A hollow motor shaft is wanted, with a screw fixed in its rear end and a nut travelling inside. Positions are from its front end.

- Lip seal: 64 mm, from 0 to 8. Front bearing: 65 mm bore, 11 to 21.
- Magnet ring: 69 mm bore, 46 to 140, bonded, with a 5 mm wide key.
- Brake armature: 70 mm bore, 146 to 159, with a 5 mm key.
- Two thrust bearings: 30 mm bore, 164 to 196. A nut behind them, on the screw's M16 tail thread and tightened to 35 N m, must bear on the bearing, not the shaft.
- Screw: 26 mm collar seated at 151, 17 mm tail running out at the rear, with a 5 mm key.
- Inside: a fixed 56 mm tube with its end ring reaches to 149.5.

It takes 20 kN rearward from the collar, 20 N m, and 3,500 rpm. Grease inside, dry motor outside. 500 a year.

Tube outside and magnets inside leave little wall, so the shaft is 42CrMo4, turned and bored from bar. The 58 mm bore clears the fixed tube by 1 mm. That leaves 5.5 mm of wall under the magnets and 3 mm at the seal.

The rear end is closed by an 8 mm hub. The screw's collar presses on its front, and a 40 mm shoulder on its back pushes the bearing's inner ring. The nut already clamps collar, hub and rings together with about 35 / (0.2 × 0.016) = 11,000 N, so with the thrust the hub carries up to 31 kN. Between collar and ring lie 13 mm of steel, which see 31,000 / (π × 27 × 13) = 28 MPa in shear. The collar's contact is about 236 mm², or 131 MPa at 31 kN. Both are low for 42CrMo4.

The 30 mm journal ends at 195, 1 mm short of the bearings, so the nut reaches the ring first. A 72 mm collar at 140 stops the magnets. The seal's track is hardened, and all seats are ground in one holding, since front and rear bearings must share an axis. Keyways are cut for magnets, brake and screw.

The part in CadQuery (millimetres):

```python
"""Rotor, built rearward from its front end at z = 0.

Names that end in _X are measured from a point 31 mm (ROTOR_X) ahead of that end.
"""

import cadquery as cq

SLIP = 0.04  # play of a pilot, on the diameter
PRESS = 0.02  # interference
BOND = 0.05  # room for adhesive
EDGE = 0.5  # chamfer on edges
LEAD = 1  # chamfer where a seal, bearing or thread starts
FLOOR_X = 182  # closed end of the rotor's bore
TAIL_D = 17
KEY_W = 5
KEY_H = 5
KEY_L = 10
KEY_SINK = 3
LOW_KEY_H, LOW_KEY_L, LOW_KEY_SINK, LOW_KEY_RISE = 3, 32, 1.9, 1.2  # DIN 6885-3, in the magnets and the screw's tail
STATOR_X = 79
STACK_L = 90
MAGNET_OVER = 2
ROTOR_X, ROTOR_D, ROTOR_BORE, ROTOR_HUB_T = 31, 69, 58, 8
ROTOR_COLLAR_D, ROTOR_COLLAR_L, BRAKE_SEAT_D, ABUTMENT_D = 72, 5, 70, 40
ROTOR_COLLAR_X = STATOR_X + STACK_L + MAGNET_OVER
BRAKE_SEAT_X = ROTOR_COLLAR_X + ROTOR_COLLAR_L
ROTOR_END_X = FLOOR_X + ROTOR_HUB_T
FRONT_BEARING_BORE = 65
FRONT_BEARING_W = 10
FRONT_SEAT_D = FRONT_BEARING_BORE + PRESS / 2  # k5, so the thin ring keeps its clearance on the warm rotor
FRONT_SEAL_BORE = 64
FRONT_SEAL_W = 8
WAVE_H = 3
WAVE_X = ROTOR_X + FRONT_SEAL_W
FRONT_BEARING_X = WAVE_X + WAVE_H
THRUST_X = 195
THRUST_BORE = 30
THRUST_W = 16
THRUST_END_X = THRUST_X + 2 * THRUST_W
JOURNAL_END_X = THRUST_END_X - 1
ARMATURE_L = 13
ARMATURE_X = ROTOR_END_X - ARMATURE_L


def chamfered(outside, bore):
    """Two lists of (diameter, z) or (diameter, z, chamfer), both from front to rear, as (radius, z) with the chamfers drawn."""
    loop = outside + bore[::-1]
    drawn = []
    for before, (d, z, *cut), after in zip(loop[-1:] + loop, loop, loop[1:] + loop[:1]):
        corner = cq.Vector(d / 2, z)
        points = [corner + (cq.Vector(p[0] / 2, p[1]) - corner).normalized() * cut[0] for p in (before, after)] if cut else [corner]
        drawn.append([(p.x, p.y) for p in points])
    return sum(drawn[:len(outside)], []), sum(drawn[len(outside):], [])[::-1]


def half_section(outside, bore):
    """The profile that a turned piece is revolved from."""
    outer, inner = chamfered(outside, bore)
    return cq.Workplane("XZ").polyline(outer + inner[::-1]).close()


def keyway(plane, length, width, depth):
    """A round-ended pocket that rises from its floor on the plane."""
    return cq.Workplane(plane).slot2D(length, width).extrude(depth)


def hub_keyway(radius, width, length):
    """A keyway through a bore, out to a radius."""
    return cq.Workplane("XY").box(radius, width, length, centered=(False, True, False))


def side_plane(radius, z):
    return cq.Plane(origin=(radius, 0, z), xDir=(0, 0, 1), normal=(1, 0, 0))


BRAKE_KEY_X, MAGNET_KEY_X = (ARMATURE_X + ROTOR_END_X) / 2, STATOR_X + STACK_L / 2
TRACK_L = FRONT_SEAL_W + 1


def rotor_profile():
    at = lambda x: x - ROTOR_X
    shoulder = at(FRONT_BEARING_X + FRONT_BEARING_W)
    outside = [(FRONT_SEAL_BORE, 0, LEAD), (FRONT_SEAL_BORE, TRACK_L), (FRONT_SEAT_D, at(FRONT_BEARING_X)), (FRONT_SEAT_D, shoulder),
               (ROTOR_D - BOND, shoulder, 0.3), (ROTOR_D - BOND, at(ROTOR_COLLAR_X)), (ROTOR_COLLAR_D, at(ROTOR_COLLAR_X)), (ROTOR_COLLAR_D, at(BRAKE_SEAT_X)),
               (BRAKE_SEAT_D - SLIP / 2, at(BRAKE_SEAT_X)), (BRAKE_SEAT_D - SLIP / 2, at(ROTOR_END_X), EDGE), (ABUTMENT_D, at(ROTOR_END_X)), (ABUTMENT_D, at(THRUST_X), EDGE),
               (THRUST_BORE + PRESS / 2, at(THRUST_X)), (THRUST_BORE + PRESS / 2, at(JOURNAL_END_X), LEAD)]
    bore = [(ROTOR_BORE, 0, EDGE), (ROTOR_BORE, at(FLOOR_X)), (TAIL_D, at(FLOOR_X), EDGE), (TAIL_D, at(JOURNAL_END_X), EDGE)]
    return outside, bore


rotor = (
    half_section(*rotor_profile())
    .revolve(360, (0, 0, 0), (0, 1, 0))
    # for the screw's tail
    .cut(hub_keyway(TAIL_D / 2 + LOW_KEY_RISE, KEY_W + SLIP, JOURNAL_END_X - FLOOR_X).translate((0, 0, FLOOR_X - ROTOR_X)))
    .cut(keyway(side_plane(BRAKE_SEAT_D / 2 - KEY_SINK, BRAKE_KEY_X - ROTOR_X), KEY_L, KEY_W, KEY_H))
    .cut(keyway(side_plane(ROTOR_D / 2 - LOW_KEY_SINK, MAGNET_KEY_X - ROTOR_X), LOW_KEY_L, KEY_W, LOW_KEY_H))
)

result = rotor
```
